Needed: the insulating carrier for two charging bars at the back of a hospital robot, 200 a year. The datum is the centre of its mounting face; z runs outward, to the dock.

- Two nickel-plated bars, 70 x 10 x 10, lie level at y ±13, with their contact faces at z 22. Each is tapped M4 from behind at x ±25 for fixing, and at x 0 for its lead.
- Each lead ends in a ring terminal on the bar's back. Its barrel is 6 across, stands at x 11 and is 12 long; it must not reach past z 0.
- The steel bracket behind has M4 threads at x ±48, y 0, 4 deep. Its window, 72 wide and 40 high about the datum, passes the leads and clears the live heads of the bars' fixing screws, which are 7.6 across and stand 2.2 out from the block's back.
- The surrounding cover has an opening 115 wide that ends at y 41.5; below, the skirt ends at y -42.
- 25.6 V and 10 A; the dock presses with up to 200 N.
- Wiped with disinfectant.

The part must insulate, hold two bars square to the dock and hide live terminals. I mill it from acetal, which cuts cleanly and takes up little water. Outline, pockets and holes come from the front in one set-up; the back is then faced.

The block is 112 x 80 x 19 mm, so it sits 1.5 mm inside the cover's opening at each side. The pockets are 7 mm deep, which leaves the bars 3 mm proud for the dock and 12 mm of acetal behind them, exactly the length of a terminal's barrel. Slots 34 x 10 mm let the terminals in from behind.

The pockets have round ends beyond the bars' corners, so a cutter can pass without leaving a radius in the way. Between them stands 15.6 mm of acetal. Counterbores 7 mm deep sink the mounting heads 3 mm below the face, away from the electrodes. Under 200 N, the bar's seat sees about 0.6 MPa.

The model, in OpenSCAD:

```openscad
// Contact block.

$fn = 96;

CLEAR_4 = 4.5;
CONTACT_PITCH = 26;
CONTACT_BAR = [70, 10, 10];
CONTACT_SCREW_X = 25;
BLOCK_SIZE = [112, 80, 19];
BLOCK_R = 2;
BLOCK_POCKET = 7;
BLOCK_SCREW_X = 48;
BLOCK_SINK = 7;
COUNTERBORE_D = 8;
TERMINAL_WAY = [34, 10];
eps = 0.01;

module slot(centers, width) {
    hull()
        for (i = [-1, 1])
            translate([i * centers / 2, 0])
                circle(d = width);
}

module bar_pockets() {
    for (j = [-1, 1])
        translate([0, j * CONTACT_PITCH / 2])
            slot(CONTACT_BAR[0], CONTACT_BAR[1] + 0.4);
}

module terminal_ways() {
    for (j = [-1, 1])
        translate([0, j * CONTACT_PITCH / 2])
            slot(TERMINAL_WAY[0] - TERMINAL_WAY[1], TERMINAL_WAY[1]);
}

module block() {
    difference() {
        linear_extrude(BLOCK_SIZE[2])
            difference() {
                offset(r = BLOCK_R)
                    square([BLOCK_SIZE[0] - 2 * BLOCK_R, BLOCK_SIZE[1] - 2 * BLOCK_R], center = true);
                for (i = [-1, 1], j = [-1, 1])
                    translate([i * CONTACT_SCREW_X, j * CONTACT_PITCH / 2])
                        circle(d = CLEAR_4);
                terminal_ways();
            }
        translate([0, 0, BLOCK_SIZE[2] - BLOCK_POCKET])
            linear_extrude(BLOCK_POCKET + eps)
                bar_pockets();
        for (i = [-1, 1])
            translate([i * BLOCK_SCREW_X, 0, 0]) {
                translate([0, 0, -eps])
                    cylinder(d = CLEAR_4, h = BLOCK_SIZE[2] + 2 * eps);
                translate([0, 0, BLOCK_SIZE[2] - BLOCK_SINK])
                    cylinder(d = COUNTERBORE_D, h = BLOCK_SINK + eps);
            }
    }
}

block();
```
